- The bearing in the root of a drone's pivoting propeller blade, which is moulded in glass-filled nylon.
- Datum: the middle of the blade's eye, which is 12 mm high and 34 across.
- It turns on a fixed stainless bush of 9.95 mm, between PTFE washers 20 mm across that lie on the eye's two faces.
- In flight the blade pulls outward with 3.9 kN at top speed. On the ground it is folded by hand, up to 104 degrees each way, under 50 N from a spring washer.
- It must not turn or slip in the nylon.
- Damp, dusty, sprayed; 4,800 a year.

Nylon bearing straight on the bush would carry 3,900 / (10 x 12) = 33 MPa and would creep and wear. The insert spreads that pull and gives the bush a metal partner. Free-cutting brass runs well on stainless steel and turns quickly.

It is a sleeve of 10 mm bore and 16 mm outside, 12 mm high, so its ends lie flush with the eye and bear on the washers. A collar 27 mm across and 2 thick stands at mid height. Together they offer the nylon 16 x 10 + 27 x 2 = 214 mm², so it sees 18 MPa.

The collar also locks the sleeve against sliding up or down. Two 3 mm holes through it fill with nylon in the mould and key it against turning. The collar's rims are chamfered by 0.5 mm and its foot is rounded by 0.4, so that the nylon meets no sharp edge there.

CAD program (build123d, mm):

```python
"""Eye insert."""

import math
from collections import namedtuple
from build123d import *

EYE_T = 12
BUSH_D = 10
EYE_INSERT_D, EYE_COLLAR, EYE_KEY_D = 16, (27, 2), 3      # a brass sleeve is moulded into each solid eye, keyed through two holes in its collar; its ends bear on the shims
PITCH = {2.5: 0.45, 3: 0.5, 4: 0.7, 5: 0.8, 6: 1, 8: 1.25, 10: 1, 12: 1}      # M10 and M12 are fine threads
Z = Vector(0, 0, 1)
CUT = Mode.SUBTRACT


def sin(a):
    return math.sin(math.radians(a))


def cos(a):
    return math.cos(math.radians(a))


def tan(a):
    return math.tan(math.radians(a))


def on_circle(r, count, first=0):
    return [(r * cos(first + 360 * k / count), r * sin(first + 360 * k / count)) for k in range(count)]


def rounded_path(points, closed=True):
    """Lines and arcs through (place, corner radius) pairs."""
    spots = []
    for k, (p, r) in enumerate(points):
        if r and (closed or 0 < k < len(points) - 1):
            a, b = (points[k - 1][0] - p).normalized(), (points[(k + 1) % len(points)][0] - p).normalized()
            half = a.get_angle(b) / 2
            spots.append((p + a * (r / tan(half)), p + (a + b).normalized() * (r / sin(half) - r), p + b * (r / tan(half))))
        else:
            spots.append((p,))
    edges = []
    for k, spot in enumerate(spots):
        if len(spot) == 3:
            edges.append(Edge.make_three_point_arc(*spot))
        if (closed or k < len(spots) - 1) and (spot[-1] - spots[(k + 1) % len(spots)][0]).length > 1e-6:
            edges.append(Edge.make_line(spot[-1], spots[(k + 1) % len(spots)][0]))
    return Wire(edges)


def outline(points, plane=Plane.XY, inset=0):
    """A face from corners (x, y) or (x, y, radius), facing the way of its plane; inset moves all its sides in."""
    if sum(p[0] * q[1] - q[0] * p[1] for p, q in zip(points, [*points[1:], points[0]])) < 0:
        points = points[::-1]
    spots, corners = [Vector(p[0], p[1]) for p in points], []
    for k, p in enumerate(points):
        a, b = Z.cross(spots[k] - spots[k - 1]).normalized(), Z.cross(spots[(k + 1) % len(spots)] - spots[k]).normalized()
        r = max(p[2] - inset * math.copysign(1, a.cross(b).Z), 0.5) if len(p) > 2 and p[2] else 0
        corners.append((spots[k] + (a + b) * (inset / (1 + a.dot(b))), r))
    face = Face(rounded_path(corners))
    return plane.location * (face if face.normal_at().Z > 0 else -face)


def lathe(profile):
    """Revolves (radius, z) corners about Z."""
    revolve(outline(profile, Plane.XZ), Axis.Z)


def rod(a, b, d, d_end=None):
    a, b = Vector(a), Vector(b)
    plane = Plane(a, z_dir=b - a)
    return Solid.make_cylinder(d / 2, (b - a).length, plane) if d_end in (None, d) else Solid.make_cone(d / 2, d_end / 2, (b - a).length, plane)


Drilled = namedtuple("Drilled", "at along d depth tap sink", defaults=(0, 0))      # tap: length of thread; sink: diameter of the countersink


def drill(holes, points=True):
    """Drills, taps and countersinks the piece that is being built."""
    tools = []
    for h in holes:
        at, along = Vector(h.at), Vector(h.along).normalized()
        core = h.d - PITCH[h.d] if h.tap else h.d
        tools.append(rod(at, at + along * h.depth, core))
        if points:
            tools.append(rod(at + along * h.depth, at + along * (h.depth + core / 2 / tan(59)), core, 0))
        if h.tap:
            tools.append(rod(at, at + along * h.tap, h.d))
        if h.sink:
            tools.append(rod(at, at + along * (h.sink - 1) / 2, h.sink, 1))
    add(tools, mode=CUT)


def through(spots, d, top, depth, **more):
    return [Drilled((x, y, top), -Z, d, depth, **more) for x, y in spots]


EYE_KEYS = through(on_circle((EYE_INSERT_D + EYE_COLLAR[0]) / 4, 2), EYE_KEY_D, EYE_COLLAR[1] / 2, EYE_COLLAR[1] + 1)
bore = BUSH_D

r, rim, h = EYE_INSERT_D / 2, EYE_COLLAR[0] / 2, EYE_COLLAR[1] / 2
half = [(bore / 2, EYE_T / 2), (r, EYE_T / 2), (r, h, 0.4), (rim - 0.5, h), (rim, h - 0.5)]
with BuildPart() as insert:
    lathe([*half, *((x, -z, *rest) for x, z, *rest in reversed(half))])
    drill(EYE_KEYS, False)

result = insert.part
```
